In a dispensing head, a vertical slide needs a target for its two inductive end sensors. On the slide's flat side are two M3 threads, one 3.5 mm above and one 3.5 mm below its mid-height. Seen from above, the sensors' sensing points lie 9 mm out from that side, and their faces 15 mm behind the threads. Each sensor is 12 mm wide and detects steel at up to 4 mm. A cover's wall stands 18.5 mm out from the slide. At each end of travel the sensing point is 9.5 mm beyond the slide's mid-height. The sensor must trip 0.5 mm later, yet the lower stop comes only 1.5 mm after the travel's end, so the trip point has to be adjustable by 2 mm each way. Yearly need: 200.

The threads face sideways and the sensors face forward, so the flag is an L: one leg on the slide, the other across the sensors. It is folded from laser-cut 1.5 mm DC01, which the sensors see at full range, and zinc plated.

The outer leg reaches 15 mm from the slide. That covers a sensor's full width and leaves 3.5 mm to the cover. It passes the sensor faces at 2.5 mm, inside their 4 mm range.

Its height is 18 mm. Half of that is 9 mm, so a sensor 9.5 mm beyond the middle trips after 0.5 mm.

Both screws share one upright slot, 14.4 x 3.4 mm. With their clearance the screws take up 7 + 3.4 = 10.4 mm of it, which leaves 2 mm of movement each way. The straight slot also keeps the flag upright while it is set.

CAD program (CadQuery, mm):

```python
"""Z flag. x runs from the slide's middle, so its side is at 47; y runs back from the rear of the 10 mm plate that carries the sensors, so the threads are at -32 and the sensor faces at -17; z runs up from the slide's mid-height."""

import cadquery as cq

SHEET = 1.5
CLEAR = {3: 3.4, 4: 4.5, 5: 5.5, 6: 6.6, 8: 9, 10: 11}
SENSOR_T = 7
Z_PLATE_T = 10
Z_BLOCK_Y = -23
Z_SLIDE_X = 47
Z_SENSOR_X = 56
Z_FLAG_W = 18
Z_FLAG_SLOT = 14.4  # the flag slides 2 each way on its screws, to set the lower limit

y = -Z_PLATE_T - SENSOR_T - 2.5
flag = (
    cq.Workplane("XY")
    .polyline(
        [
            (Z_SENSOR_X + 6, y),
            (Z_SLIDE_X, y),
            (Z_SLIDE_X, Z_BLOCK_Y - 15),
            (Z_SLIDE_X + SHEET, Z_BLOCK_Y - 15),
            (Z_SLIDE_X + SHEET, y - SHEET),
            (Z_SENSOR_X + 6, y - SHEET),
        ]
    )
    .close()
    .extrude(Z_FLAG_W / 2, both=True)
)

# Bends have an inner radius of SHEET
flag = flag.edges(cq.selectors.NearestToPointSelector((Z_SLIDE_X, y, 0))).fillet(2 * SHEET)
flag = flag.edges(cq.selectors.NearestToPointSelector((Z_SLIDE_X + SHEET, y - SHEET, 0))).fillet(SHEET)

slot = (
    cq.Workplane("YZ", origin=(Z_SLIDE_X, Z_BLOCK_Y - 9, 0))
    .slot2D(Z_FLAG_SLOT, CLEAR[3], 90)
    .extrude(SHEET)
)

result = flag.cut(slot)
```
